A rover's wheel shaft, six a year, carries a 550 mm wheel and turns it through an oil-filled bearing housing. Taking the shaft's motor end as zero, two 55 x 90 x 18 ball bearings lie at 6 to 24 mm and 116 to 134 mm. A bonded ceramic seal ring, 50 x 55 x 16, starts at 136.5 mm. The wheel's 50.4 mm bore spans 245 to 573 mm, and its 50 mm hub 583 to 623 mm, with an M10 cross bolt at 609 mm. The motor's 24 mm shaft reaches 34 mm in, with a round-ended key 8 mm wide and 28 long that stands 15.1 mm from the axis. Peak torque is 120 N m. On deck the wheel can press up with 4.4 kN at 327 mm. Outside the seal there is seawater.

Bending on deck sets the diameter. Where the shaft steps down to 50 mm, at 136.5 mm, the moment is 4,400 x 0.1905 = 838 N m, which makes 69 MPa. Grade 2 titanium carries that easily and doesn't corrode under the wheel.

The shaft is turned, 620 mm long. A 63 mm collar between the bearings gives each a shoulder, and both seats are held to js6. Beyond them it is 49.94 mm, so the hub slides on. The seal ring is as large outside as the bearing's bore, so it has to be bonded on after the bearing.

The motor's socket is 24 mm and 44 deep. Its keyway is slotted and ends in a relief groove where the tool runs out. At peak torque the key's 20 mm of straight flank bears about 145 MPa. The outer end is bored 38 mm for 50 mm, and a 10.2 mm hole crosses it for the bolt.

The part in FreeCAD (millimetres):

```python
"""Wheel shaft, along z. Its z is measured outward from the rover's middle, so the motor end, the brief's zero, lies at z = 332."""

import FreeCAD as App
import Part
from FreeCAD import Vector

FORE = Vector(-1, 0, 0)

WHEEL_FACE_Y = 905
SHAFT_D = 50
HUB_H = 40
HUB_DISC_T = 5
CROSS_BOLT_H = 26
HUB_Y = WHEEL_FACE_Y + 2 * HUB_DISC_T
SHAFT_PLAY = 0.06
BEARING_BORE = 55
BEARING_W = 18
BEARINGS_Y = (338, 448)
SHOULDER_Y = BEARINGS_Y[1] + BEARING_W
WHEEL_SLEEVE_Y = SHOULDER_Y + 2.5
SHAFT_START_Y, SHAFT_END_Y = 332, HUB_Y + HUB_H - 3
SOCKET_D, SOCKET_DEPTH, SOCKET_KEY, SOCKET_KEY_TO, SOCKET_KEY_DEPTH = 24, 44, 8, 15.3, 35  # DIN 6885, 8 x 7
SOCKET_RELIEF = (SOCKET_KEY_TO + 0.3, SHAFT_START_Y + SOCKET_KEY_DEPTH, 5)  # the slotting tool runs out into it
SHAFT_HOLLOW_D, SHAFT_HOLLOW_DEPTH, SHAFT_COLLAR_D = 38, 50, 63
SHAFT_R = (SHAFT_D - SHAFT_PLAY) / 2
SHAFT_PROFILE = [(0, SHAFT_START_Y + SOCKET_DEPTH), (SOCKET_D / 2, SHAFT_START_Y + SOCKET_DEPTH), (SOCKET_D / 2, SHAFT_START_Y + 1), (SOCKET_D / 2 + 1, SHAFT_START_Y),
                 (BEARING_BORE / 2 - 1, SHAFT_START_Y), (BEARING_BORE / 2, SHAFT_START_Y + 1), (BEARING_BORE / 2, BEARINGS_Y[0] + BEARING_W),
                 (SHAFT_COLLAR_D / 2, BEARINGS_Y[0] + BEARING_W), (SHAFT_COLLAR_D / 2, BEARINGS_Y[1]), (BEARING_BORE / 2, BEARINGS_Y[1]),
                 (BEARING_BORE / 2, SHOULDER_Y), (SHAFT_R, WHEEL_SLEEVE_Y), (SHAFT_R, SHAFT_END_Y - 1), (SHAFT_R - 1, SHAFT_END_Y),
                 (SHAFT_HOLLOW_D / 2 + 1, SHAFT_END_Y), (SHAFT_HOLLOW_D / 2, SHAFT_END_Y - 1), (SHAFT_HOLLOW_D / 2, SHAFT_END_Y - SHAFT_HOLLOW_DEPTH), (0, SHAFT_END_Y - SHAFT_HOLLOW_DEPTH)]


def turn(profile):
    """Revolves a profile of (radius, z) about z."""
    points = [Vector(r, 0, z) for r, z in profile]
    face = Part.Face(Part.makePolygon(points + points[:1]))
    return face.revolve(Vector(0, 0, 0), Vector(0, 0, 1), 360)


def keyway(piece, width, reach, z, depth, relief):
    """A keyway in a blind bore, and the groove that it ends in: (radius, z, width)."""
    groove = Part.makeCylinder(relief[0], relief[2], Vector(0, 0, relief[1]))
    slot = Part.makeBox(reach, width, depth, Vector(0, -width / 2, z))
    return piece.cut(groove).cut(slot)


piece = turn(SHAFT_PROFILE)
piece = keyway(piece, SOCKET_KEY, SOCKET_KEY_TO, SHAFT_START_Y, SOCKET_KEY_DEPTH, SOCKET_RELIEF)
shaft_cross_hole = Part.makeCylinder(10.2 / 2, SHAFT_D, Vector(SHAFT_D / 2, 0, HUB_Y + CROSS_BOLT_H), FORE)
piece = piece.cut(shaft_cross_hole)

result = piece.removeSplitter()
Part.show(result)
```
